When a welding robot's elbow runs past its backward limit, a rubber buffer on the moving side has to land on something solid on the lower arm. Take the elbow axis as origin, with x forward, y left and z up. At the end of travel the buffer's flat face, 21 mm across, has its centre at x -83, y -93, z 45, and looks down and back, 33° from vertical. The arm offers a milled face at x -66, looking backward, from y -108 to -133, with two M8 threads 18 deep at y -120, z 23 and 39. Under it is a rough ledge at z 12. The elbow's reducer fills a 72.5 mm radius as far as y -92, and the heads of its screws go on to y -98. The elbow's side box sweeps past at a radius of 130 mm, and the block must stay inside that. The drive can push with 412 N m at a lever of 94 mm, which is 4.4 kN. 400 a year.

The buffer should be squeezed evenly, so the block needs a face sloped at 33° exactly where it arrives. That face lies beside the arm's seat, not behind it, so the block has two steps: a 25 mm wide tongue on the seat, and a 24 mm wide nose with the slope. The nose starts 8 to 12 mm behind the seat, which keeps it 6.3 mm clear of the reducer.

I mill it from 6061-T6 flat bar. Both outlines are cut from the same direction, and the whole block is 58 × 40 × 49 mm. Two M8 screws go in from the back through 14 mm counterbores, with 20 mm of metal under their heads. The buffer pushes partly backward, 4.4 × sin 33° = 2.4 kN away from the seat. It does so 27 mm beside the screws, and the tongue's outer edge lies 12 mm beyond them, so the pair feels 2.4 × 39 / 12 = 7.8 kN. That is well under their preload, some 15 kN in each; at 25 kN the heads would press on the 6061 with about 450 MPa and sink in. The milled face and the ledge under it locate the block.

The seat alone would not hold the block. The buffer also pushes down with 4.4 × cos 33° = 3.7 kN, which twists the block on its seat with 3.7 × 27 = 100 N m. Friction over the seat holds only about 30 × 0.15 × 12 = 54 N m, so without a rest the block would turn by up to 3.6°, until the screws touch the walls of their holes. So its underside lies at z 11 and rests on the arm's ledge. I ask the arm's designer to mill the ledge to z 11, with stock for it in the casting; over the rough one at z 12 the block doesn't go on. It is pushed down on the ledge while the screws are tightened. The load then overhangs the ledge by 15 mm, which leaves 3.7 × 15 = 56 N m. The ledge bears the block but lets it slide sideways, so it would turn about a point 20 mm above the ledge's edge, 14 mm from each screw. About that point the friction under the screws holds (30 - 2.4) × 0.15 × 14 = 58 N m, and that on the ledge adds at least 3.7 × 0.15 × 20 = 11 N m, which makes 69 N m, so the block stays put.

The part in build123d (millimetres):

```python
"""Stop block.

The origin lies on the arm's milled face, at x -66, y -83, z 13 from the elbow axis; x points forward, y up and z to the right.
BLOCK_TAPS and STOP_BLOCK_Z count their heights from the shoulder axis, which lies LOWER_ARM below the elbow's.
"""

import math
from typing import NamedTuple
from build123d import *

class Holes(NamedTuple):
    """A hole pattern that opens toward way ("-y") in the face at level; spots are the other two coordinates."""
    way: str
    level: float
    spots: list
    d: float
    depth: float
    kind: str = "through"  # through, tapped, tapped through, reamed, reamed through
    sink: tuple = ()  # counterbore or spot face above the level: diameter, height
    fine: float = 0  # pitch of a fine thread
    deep: float = 0  # the tap drill goes on to this depth

    @property
    def pitch(self):
        return self.fine or PITCH[self.d]

    @property
    def drilled(self):
        return self.deep or self.depth + (3 * self.pitch if self.kind == "tapped" else 1.5)


def grid(us, vs):
    return [(u, v) for u in us for v in vs]


O = (0, 0)
PITCH = {3: 0.5, 4: 0.7, 5: 0.8, 6: 1, 8: 1.25, 10: 1.5, 12: 1.75, 14: 2}
CLEAR = {3: 3.4, 4: 4.5, 5: 5.5, 6: 6.6, 8: 9, 10: 11, 12: 13.5, 14: 15.5, 16: 18}
LOWER_ARM = 580
BLOCK_TAPS = Holes("-x", -66, grid((-120,), (LOWER_ARM + 23, LOWER_ARM + 39)), 8, 18, "tapped", deep=21)
STOP_BLOCK = [(0, -2), (0, 38), (-26, 38), (-58, 18), (-50, -2)]  # its underside rests on the arm's ledge, milled to z 11 from the elbow axis
STOP_BLOCK_T, STOP_TONGUE, STOP_BLOCK_Y, STOP_BLOCK_Z = 49, 24, -83, LOWER_ARM + 13
STOP_NOSE = [(-12, -2), (-8, 26.5), *STOP_BLOCK[2:]]  # the part beside the elbow's reducer; its slope meets the buffer squarely at the end of travel
STOP_BLOCK_HOLES = Holes("-x", -20, [(z - STOP_BLOCK_Z, STOP_BLOCK_Y - y) for y, z in BLOCK_TAPS.spots], CLEAR[8], 20, sink=(14, 39))


def toward(way):
    return Vector(*(float(way[0] + "1") * (axis == way[1]) for axis in "xyz"))


def plane(axis, level):
    """Sketch plane across an axis; its coordinates are the other two, in the order x, y, z."""
    return {"x": Plane.YZ.offset(level), "y": Plane.XZ.offset(-level), "z": Plane.XY.offset(level)}[axis]


def along(way, level, centre=O, turn=0):
    """Place of a round thing whose z points toward way."""
    face = plane(way[1], level)
    return Plane(face.from_local_coords(centre), face.x_dir, toward(way)).location * Rot(0, 0, turn)


def chain(runs):
    """A face through corners and three-point arcs, joined by lines."""
    edges = []
    for run, after in zip(runs, runs[1:] + runs[:1]):
        if len(run) == 3:
            edges.append(Edge.make_three_point_arc(*run))
        if (Vector(run[-1]) - Vector(after[0])).length > 1e-6:
            edges.append(Edge.make_line(run[-1], after[0]))
    return Face(Wire(edges))


def outline(*corners):
    """Polygon through (u, v[, corner radius])."""
    points, runs = [Vector(c[0], c[1]) for c in corners], []
    for k, (corner, p) in enumerate(zip(corners, points)):
        if len(corner) < 3:
            runs.append([p])
            continue
        a, b = (points[k - 1] - p).normalized(), (points[(k + 1) % len(points)] - p).normalized()
        half, r = math.radians(a.get_angle(b)) / 2, corner[2]
        runs.append([p + a * (r / math.tan(half)), p + (a + b).normalized() * (r / math.sin(half) - r), p + b * (r / math.tan(half))])
    return chain(runs)


def chamfered(profile):
    """The (diameter, z) points of a turned section, with its chamfers."""
    points, out = [Vector(p[0] / 2, p[1]) for p in profile], []
    for k, (corner, p) in enumerate(zip(profile, points)):
        out += [p + (q - p).normalized() * corner[2] for q in (points[k - 1], points[(k + 1) % len(points)])] if len(corner) > 2 else [p]
    return [(2 * p.X, p.Y) for p in out]


def spun(profile):
    return Solid.revolve(Face(Wire.make_polygon([(d / 2, 0, z) for d, z in chamfered(profile)])), 360, Axis.Z)


def pad(sketch, axis, start, end):
    """Adds a sketch extruded along an axis from one level to another."""
    add(Solid.extrude(plane(axis, start) * sketch, toward("+" + axis) * (end - start)))


def places(holes, above=0):
    return [along(holes.way, holes.level, spot) * Pos(0, 0, above) for spot in holes.spots]


def drill(*patterns):
    cuts = []
    for h in patterns:
        top = [(0, h.sink[1]), h.sink, (h.sink[0], 0)] if h.sink else [(0, 0)]
        end = [(0, -h.depth)]
        if "through" not in h.kind:
            pilot = h.d - (h.pitch if h.kind == "tapped" else 0.2)
            end = [*((pilot, -z) for z in sorted({h.depth, h.drilled})), (0, -h.drilled - 0.18 * pilot)]
        hole = spun([*top, (h.d, 0), (h.d, -h.depth), *end])
        cuts += [place * hole for place in places(h)]
    if cuts:
        add(cuts, mode=Mode.SUBTRACT)


with BuildPart() as block:
    pad(outline(*STOP_BLOCK), "z", STOP_TONGUE, STOP_BLOCK_T)
    pad(outline(*STOP_NOSE), "z", 0, STOP_TONGUE)
    drill(STOP_BLOCK_HOLES)

result = block.part
```
